A 260 kg robot is lifted by a fork-lift whose tines push up under two plates, one on each side. Distances are from the robot's vertical axis: y outward, x along the tine.
- Lies on a flat aluminium disc of 262 mm radius, with M10 threads at x = ±25 and ±75, y = 227.
- The tine, up to 125 wide, runs along x, centred on y = 425.
- Two steel straps are welded underneath to keep the tine in. They are centred on x = ±112, each 75 wide, and span y = 335 to 515.
- Load: half the robot, doubled for bumps, 2.55 kN upward at y = 425.
- No lasting bend. Used in dusty workshops.
- 3,000 a year.

The plate is a cantilever, and it bends most along its row of screws. There the moment is 2.55 kN × 198 mm = 505 N m. The plate is 243 mm wide at that row, less four 11 mm holes, so 199 mm carry it. At 10 mm thick that gives 152 MPa, against a yield of 235 for S235. An 8 mm plate would reach 238 and could stay bent.

S235 also welds readily to the straps. The outline and holes are cut by laser, the edges are broken on the mill, and the plate is painted after welding.

It widens from 220 mm at the inner edge to 340, and runs out to y = 545. That leaves about 20 mm beside the straps and 30 mm beyond them, room for fillet welds all round.

The inner edge lies 22 mm behind the screws and presses on the disc as the plate tries to tip.

The model, in OpenSCAD:

```openscad
// Pocket plate.

$fn = 96;

CLEAR = 11; // M10
POCKET_IN = 205;
POCKET_OUT = 545;
POCKET_LENGTH = 340;
POCKET_PLATE = 10;
eps = 0.01;

function unit(v) = v / norm(v);
function xy(p) = [p[0], p[1]];

// A convex face through (x, y) corners; the third number rounds that corner.
module outline(points) {
    n = len(points);
    hull()
        for (i = [0 : n - 1]) {
            p = xy(points[i]);
            r = points[i][2];
            u = unit(xy(points[(i + n - 1) % n]) - p);
            v = unit(xy(points[(i + 1) % n]) - p);
            translate(p + (u + v) * r / abs(u[0] * v[1] - u[1] * v[0]))
                circle(r);
        }
}

POCKET_SCREWS = [for (x = [-75, -25, 25, 75]) [x, POCKET_IN + 22]];

half = [
    [110, POCKET_IN, 8],
    [POCKET_LENGTH / 2, 320, 20],
    [POCKET_LENGTH / 2, POCKET_OUT, 10]
];

difference() {
    linear_extrude(POCKET_PLATE)
        outline(concat(half, [for (i = [2 : -1 : 0]) [-half[i][0], half[i][1], half[i][2]]]));
    for (p = POCKET_SCREWS)
        translate([p[0], p[1], -eps])
            cylinder(h = POCKET_PLATE + 2 * eps, d = CLEAR);
}
```
